A delivery robot's drive wheel rises and falls on a carrier that runs on two upright guides. Design the guide; 8,000 are needed a year. Heights are from the lower plate's top face.

- It stands between two 3 mm steel plates whose facing sides are 163 mm apart. Each has a reamed 8 mm hole on the guide's axis, open to a screwdriver from outside.
- A linear ball bush, 12 mm bore and 57 long, runs on it. Its middle is 55.5 mm up at rest, and it travels 20 down and 15 up.
- A rubber buffer with an 11.5 bore, 7 high, grips the guide at the bottom.
- A spring pushes a loose seat, 12.4 bore, upward with up to 77 N. The seat's top must stay at 159 mm, even while the upper plate is off. At full lift the bush meets the seat from below, which then takes the worst bump: 350 N on each guide, spring included.
- Worst bump: 700 N on the wheel, 61 mm to the side of the guides, shared by the pair.

Ball bushes need a hard, ground track, so I start from 12 mm hardened shafting and machine only the ends.

The bump puts 700 × 61 / 2 = 21 N m into each guide at the bush. The worst place is the bottom of the travel, with the bush 35.5 mm up a 163 mm span. The larger share, 16.7 N m, then bends the upper part: 16,700 / 170 = 98 MPa, which is low for this steel.

Each end has a 7.96 mm spigot, 2.5 long. It locates in the reamed hole but stops short of the plate's outer face, so an M5 screw in the tapped end clamps the plate against the 12 mm shoulder. The screw needs a flanged head, 11.8 wide, as a plain cap head hardly covers the 8 mm hole. The shoulders are 163 mm apart and also set the plates' distance. Sharp 12 mm edges would damage the ball bush and the buffer, whose bore is only 11.5 mm, as these slide on. Both edges therefore have a 0.5 mm chamfer, which starts at 11 mm and so enters either bore; the plates still bear on a face 11 mm across.

A groove 9 mm in diameter and 1.15 wide, its lower side level with the spring seat's top, takes an E-clip. The spring is then captive before the upper plate goes on. The groove lies 4 mm from the end of the span, where bending is almost nil. At full lift the clip holds 350 N. That shears the 2.9 mm of steel above the groove with 350 / (π × 9 × 2.9) = 4 MPa, and a clip of this size carries over 1 kN.

The part in OpenSCAD (millimetres):

```openscad
/* Guide. z = 0 is its lower end, 2.5 below the lower plate's top face. Its spigots stand in reamed holes of both plates; a clip in its groove holds the spring's seat, with or without the upper plate. */

$fn = 96;
eps = 0.01;

PLATE_T = 3;
PITCH = 0.8;  // M5
BOTTOM_Z = 30;
DECK_Z = 196;
BOTTOM_TOP = BOTTOM_Z + PLATE_T;
POST_THREAD = 12;
GUIDE_D = 12;
GUIDE_SEAT = 8;
GUIDE_SPIGOT = 2.5;
GUIDE_PLAY = 0.04;
// DIN 6799
CIRCLIP_Z = 192;
CIRCLIP_GROOVE = 9;
CIRCLIP_T = 1.1;

// A blind thread with its countersink, core hole and drill point.
module tapped_hole(d, depth) {
    core = (d - PITCH) / 2;
    drilled = depth + 3 * PITCH;
    rotate_extrude()
        polygon([
            [0, -eps], [d / 2 + 0.3, -eps], [d / 2 + 0.3, 0], [d / 2, 0.3],
            [d / 2, depth], [core, depth], [core, drilled],
            [0, drilled + core * tan(31)]
        ]);
}

EDGE = 0.5;

// A bar with both ends chamfered.
module bar(d, length) {
    rotate_extrude()
        polygon([
            [0, 0], [d / 2 - EDGE, 0], [d / 2, EDGE],
            [d / 2, length - EDGE], [d / 2 - EDGE, length], [0, length]
        ]);
}

GUIDE_L = DECK_Z - BOTTOM_TOP;
LENGTH = GUIDE_L + 2 * GUIDE_SPIGOT;
GROOVE_Z = CIRCLIP_Z - BOTTOM_TOP + GUIDE_SPIGOT - 0.05;
GROOVE_W = CIRCLIP_T + 0.05;

module ring(outer, bore, height) {
    linear_extrude(height)
        difference() {
            circle(d = outer);
            circle(d = bore);
        }
}

difference() {
    union() {
        bar(GUIDE_SEAT - GUIDE_PLAY, LENGTH);
        translate([0, 0, GUIDE_SPIGOT])
            bar(GUIDE_D, GUIDE_L);  // its chamfers lead into the ball bush and the buffer
    }
    tapped_hole(5, POST_THREAD);
    translate([0, 0, LENGTH])
        mirror([0, 0, 1])
            tapped_hole(5, POST_THREAD);
    translate([0, 0, GROOVE_Z])
        ring(GUIDE_D + 1, CIRCLIP_GROOVE, GROOVE_W);
}
```
